A syringe heater at 150 °C stands in front of a pump's face plate, and fingers must be kept off it. We need 50 covers a year for its lower part.

Use x from the pump's middle, y = 0 at the plate's front with forward negative, and z = 0 at a line 3 mm below the heater.

- The heater is 32 mm wide and its front is at y = -29. Stud ends reach y = -32.5.
- The plate is 54 mm wide and 6 thick up to z = 91. Both edges have M3 threads at y = 3, z = 11 and 79.
- A second heated pump with the same cover stands 7 mm away, on the left of one pump and the right of the other. No tool fits between them.
- The cover must come off forwards with syringe and hose in place.
- Another cover passes in front at y = -36.5 from z = 63 upwards, and at the sides from z = 96.
- Below the heater the syringe's fork, 32 mm wide, stands out from the plate to y = -26, between z = -23 and -13.
- Warm air must be able to rise through it.

A plain channel answers all of this: one laser-cut blank of 1.5 mm 5052 with two bends. It is open above and below for air, and open at the back so that it slides on. Aluminium spreads the heat of the spot nearest the heater, and the powder coat gives a surface that feels less hot than bare metal.

Inside it is 54 mm wide, so it grips the plate's edges. Outside it is 57 mm, and two neighbours keep 4 mm between them. The front stands at y = -35. Its inner face is 4.5 mm from the heater but only 1 mm from the stud ends, so its temperature has to be measured.

Both sides have 3.4 mm slots at z = 11 and 79 that run out at the back edge. On the side without access they slide over two headless pins in the plate. On the free side two screws clamp the sheet. Because both sides are slotted, the same piece fits either pump. It is 114 mm high, and its top ends where the plate's wide part does.

With a lower edge at z = 0, only 3 mm below the heater, a finger from below could touch the hot underside. Front and sides therefore run 23 mm further down, to the fork's underside at z = -23. This leaves 11 mm on each side of the fork and 7.5 mm in front of it, and at its front corners nothing thicker than 11.6 mm passes: room for air, but too narrow for the 12 mm test finger.

The part in FreeCAD (millimetres):

```python
"""Lower guard."""

import FreeCAD as App
import Part
from FreeCAD import Vector

CLEAR = {2.5: 2.9, 3: 3.4, 4: 4.5, 5: 5.5, 12: 12.5, 16: 16.5, 20: 20.5}
PUMP_W = 54
PLATE_T = 6
HEATED_NECK = (39, 250)
FORK_Z = 136  # underside of the syringe's fork
GUARD_T, GUARD_BACK = 1.5, 8.5
LOWER_GUARD, LOWER_GUARD_Y, LOWER_GUARD_SCREWS = (159, HEATED_NECK[1]), -35, (170, 238)


def rounded_block(half, front, heights, r):
    """Block up to the guard's back edge, with its two upright front edges rounded."""
    block = Part.makeBox(2 * half, GUARD_BACK - front, heights[1] - heights[0], Vector(-half, front, heights[0]))
    middle = (heights[0] + heights[1]) / 2
    edges = [e for e in block.Edges
             if abs(e.CenterOfMass.y - front) < 1e-4
             and abs(e.CenterOfMass.z - middle) < 1e-4]
    return block.makeFillet(r, edges)


def open_slots(x0, x1, y, heights, width):
    """Slots in a guard's sides that run out at its back edge."""
    r, end = width / 2, 2 * GUARD_BACK
    slots = []
    for z in heights:
        low, high = Vector(x0, y, z - r), Vector(x0, y, z + r)
        low_end, high_end = Vector(x0, end, z - r), Vector(x0, end, z + r)
        outline = Part.Wire([
            Part.Arc(high, Vector(x0, y - r, z), low).toShape(),
            Part.LineSegment(low, low_end).toShape(),
            Part.LineSegment(low_end, high_end).toShape(),
            Part.LineSegment(high_end, high).toShape(),
        ])
        slots.append(Part.Face(outline).extrude(Vector(x1 - x0, 0, 0)))
    return slots


def guard(half, front, heights, screws):
    """A channel round the heater. It slides on from the front, over two pins on the side of the other heated pump, and two screws clamp its free side."""
    outside = rounded_block(half + GUARD_T, front, heights, 2 * GUARD_T)
    inside = rounded_block(half, front + GUARD_T, heights, GUARD_T)
    channel = outside.cut(inside)
    for slot in open_slots(-half - GUARD_T, half + GUARD_T, PLATE_T / 2, screws, CLEAR[3]):
        channel = channel.cut(slot)
    return channel.removeSplitter()


def make_lower_guard():
    # Runs down past the fork, so that no finger reaches the heater from below
    return guard(PUMP_W / 2, LOWER_GUARD_Y, (FORK_Z - LOWER_GUARD[0], LOWER_GUARD[1] - LOWER_GUARD[0]), [z - LOWER_GUARD[0] for z in LOWER_GUARD_SCREWS])


result = make_lower_guard()
Part.show(result)
```
